Needed, 50 a year: the piece that fixes a vial disc to its vertical spindle, so that it runs true and can be taken off again.

Datum is the disc's upper face. The disc is 4 mm thick with a 20 mm bore and three tapped M3 holes on a 15 mm radius, at 60, 180 and 300 degrees. The spindle is 12 mm in diameter and has a flat, 5.5 mm from its axis and 8 mm long, centred 7 mm above the datum. A fixed arm passes 18 mm above the datum, and vial caps begin 39 mm from the axis.

A needle presses on the disc with up to 80 N, 50 mm off the axis. Nothing under the disc supports it. The drive turns it with 1.2 N m at most. Solvent drips are possible.

The disc must run true to the spindle, so bore and spigot are turned in 6061 aluminium and the bore is reamed to 12 mm. The spigot is 19.9 mm across and 3.5 mm long, and ends 0.5 mm short of the disc's underside.

The needle tips the hub with 80 x 50 = 4000 N mm. The bore guides over 17 mm, so the couple, on two thirds of that length, is about 350 N, which aluminium takes easily. A body 14 mm high gives that length and stays 4 mm under the arm. At 40 mm across it leaves the caps 19 mm.

One M4 set screw at mid-height bears on the flat. It takes the torque, and its clamping also holds the 80 N downward. It sits at 0 degrees, between the disc's screws. Those are sunk in 6 mm counterbores, 6 mm deep, so M3 x 12 screws end level with the disc's underside. Bare aluminium stands the solvent drips.

The model, in CadQuery:

```python
"""Carousel hub."""

import cadquery as cq

CLEAR = {2.5: 2.9, 3: 3.4, 4: 4.5, 5: 5.5, 6: 6.6}
PLATE = 4
SHAFT = 12
HUB_D, HUB_H, HUB_PILOT, HUB_SCREW_R = 40, 14, 20, 15


def turned(*profile):
    """Revolves an outline of (diameter, z) about z."""
    return (
        cq.Workplane("XZ")
        .polyline([(d / 2, z) for d, z in profile])
        .close()
        .revolve(360, (0, 0, 0), (0, 1, 0))
    )


HUB_SPIGOT, HUB_SINK = PLATE - 0.5, 6

pilot = HUB_PILOT - 0.1
hub = turned(
    (SHAFT + 1, -HUB_SPIGOT),
    (pilot - 1, -HUB_SPIGOT),
    (pilot, 0.5 - HUB_SPIGOT),
    (pilot, 0),
    (HUB_D, 0),
    (HUB_D, HUB_H - 0.5),
    (HUB_D - 1, HUB_H),
    (SHAFT, HUB_H),
    (SHAFT, 0.5 - HUB_SPIGOT),
)
hub = (
    hub.faces(">Z")
    .workplane(origin=(0, 0, HUB_H))
    .polarArray(HUB_SCREW_R, 60, 360, 3)
    .cboreHole(CLEAR[3], 6, HUB_SINK)
)
hub = hub.cut(cq.Workplane("YZ", origin=(0, 0, HUB_H / 2)).circle(4 / 2).extrude(HUB_D))

result = hub
```
